One rod links a gripper's piston to two levers. Heights are in mm from the rod's foot, at the bottom of its 6.6 mm stroke.

- The foot stands in a seat 7 wide and 1.4 deep, and an M3 screw enters it by 5.7 from below.
- It slides in a bronze bush with a 7 mm bore, from 8 to 15.5, and through an O-ring in the bush's middle. The rod is pushed through that ring foot first.
- Two levers, 4 thick with round 3 mm tips, enter from opposite sides at 17.1. The tips' centres move between 1.3 and 2.2 from the axis, and their noses come within about 0.3 of it.
- At the top of the stroke, a pin ends 27.8 above the foot's lowest place.
- Push 393 N, pull 362 N; a blocked jaw can put all of it on one tip.
- Yearly need: 1,500.

The tips come so close to the axis that separate notches would leave a web under 0.7 mm thick. I cut one eye right through instead, 4.2 mm wide and 3.03 mm high, and two cheeks carry the pull.

The cheeks have 10.7 mm² together. With 362 N on one tip, 2.2 mm off the axis, they see 34 MPa of tension and about 126 MPa of bending. Rounded 0.5 mm corners ease the stress there. Stainless 420 is turned, its eye drilled and broached, then hardened and ground, which gives the tips and the seal a hard surface.

At 6.96 mm the rod has 0.04 mm of play in its bush. A roof of 1.6 mm over the eye ends the rod at 20.2 mm, so it stops 1 mm under the pin. The eye's mouths flare to clear the tilting levers, and the foot has a slim 25 degree taper that opens the O-ring gently.

The part in build123d (millimetres):

```python
"""Piston rod."""

import math
from build123d import *

DOWN = (Align.CENTER, Align.CENTER, Align.MAX)
PITCH = {2.5: 0.45, 3: 0.5, 4: 0.7, 5: 0.8}  # ISO metric coarse threads
TAP_RUN = 1.7  # pitches that a tap goes past a screw's tip, and a drill past the tap
LEAD = 0.3  # lead-in chamfers and broken edges
RUN = 0.04  # play of the guides
LINK_PLAY = 0.03  # play of the levers on their pins and at their tips
STROKE = 6  # of each jaw
PIVOT_Z = 27.5
ROD_ARM = 7.7
JAW_ARM = 7
LEVER_T = 4
TIP_D = 3
TIP_SLOT = TIP_D + LINK_PLAY
TIP_DROP = 3  # of the rod's arm below the pivot, with the jaws closed
WELL_Z = 22.9
LEVER_RATIO = ROD_ARM / JAW_ARM
PISTON_STROKE = round(STROKE * LEVER_RATIO, 2)
TIP_Z = PIVOT_Z - TIP_DROP
CLIP_Z = 1  # height of the circlip under the cylinder's cap, from the gripper's base
CLIP_T = 1.2
CAP_Z = CLIP_Z + CLIP_T
CAP_LAND = 0.6
CAP_GROOVE_W = 1.3
CAP_H = CAP_GROOVE_W + 2 * CAP_LAND
FLOOR_Z = CAP_Z + CAP_H
AIR_GAP = 0.3  # left at each end of the stroke
PISTON_Z = FLOOR_Z + AIR_GAP
ROD_BORE, BUSH_L = 7, 7.5
BUSH_Z = WELL_Z - BUSH_L
CUP_Z = BUSH_Z - PISTON_STROKE - PISTON_Z
PILOT_DEPTH = 1.4  # seat that centres the rod in the piston
ROD_D = ROD_BORE - RUN
ROD_Z = PISTON_Z + CUP_Z - PILOT_DEPTH
EYE_Z, EYE_W, EYE_R = TIP_Z - ROD_Z, LEVER_T + 0.2, 0.5
EYE_FLAT = 5.8  # length of its floor and roof between the lead-ins
ROD_ROOF, ROD_CHAMFER = 1.6, 0.5
ROD_L = EYE_Z + TIP_SLOT / 2 + ROD_ROOF
ROD_LEAD, ROD_LEAD_ANGLE = 0.6, 25  # opens the rod seal
PISTON_M, PISTON_SCREW_L, PISTON_SUNK = 3, 8, 0.1
ROD_THREAD = PISTON_Z + PISTON_SUNK + PISTON_SCREW_L - ROD_Z + TAP_RUN * PITCH[PISTON_M]


def facing(normal, points):
    """Places on a face that looks along normal."""
    return Locations(*[Plane(origin=point, z_dir=normal).location for point in points])


def hole(d, depth, lead=0.0):
    """A hole at each current place, with a 45 degree lead-in."""
    Cylinder(d / 2, depth, align=DOWN, mode=Mode.SUBTRACT)
    if lead:
        Cone(d / 2, d / 2 + lead, lead, align=DOWN, mode=Mode.SUBTRACT)


def tapped_hole(m, depth, lead=0.0):
    hole(m, depth, lead)
    hole(m - PITCH[m], depth + TAP_RUN * PITCH[m])


def rod_profile():
    """Radius and height from the foot, at z = 0, to the head."""
    r = ROD_D / 2
    return [(r - ROD_LEAD * math.tan(math.radians(ROD_LEAD_ANGLE)), 0), (r, ROD_LEAD), (r, ROD_L - ROD_CHAMFER), (r - ROD_CHAMFER, ROD_L)]


with BuildPart() as rod:
    with BuildSketch(Plane.XZ):
        Polygon((0, 0), *rod_profile(), (0, ROD_L), align=None)
    revolve(axis=Axis.Z)
    with facing((0, 0, -1), [(0, 0, 0)]):
        tapped_hole(PISTON_M, ROD_THREAD, LEAD / 2)

    # The eye, with lead-ins that also clear the levers' necks
    with BuildSketch(Plane.XZ):
        with Locations((0, EYE_Z)):
            RectangleRounded(EYE_W, TIP_SLOT, EYE_R)
    extrude(amount=ROD_D, both=True, mode=Mode.SUBTRACT)
    with BuildSketch(Plane.YZ):
        with Locations((EYE_FLAT / 2, EYE_Z)):
            Polygon((-TIP_SLOT / 2, 0), (TIP_SLOT / 2, -TIP_SLOT), (TIP_SLOT / 2, TIP_SLOT), align=None)
        with Locations((0, EYE_Z)):
            Rectangle(EYE_FLAT, TIP_SLOT, mode=Mode.SUBTRACT)
        mirror(about=Plane.YZ)
    extrude(amount=EYE_W / 2, both=True, mode=Mode.SUBTRACT)

result = rod.part
```
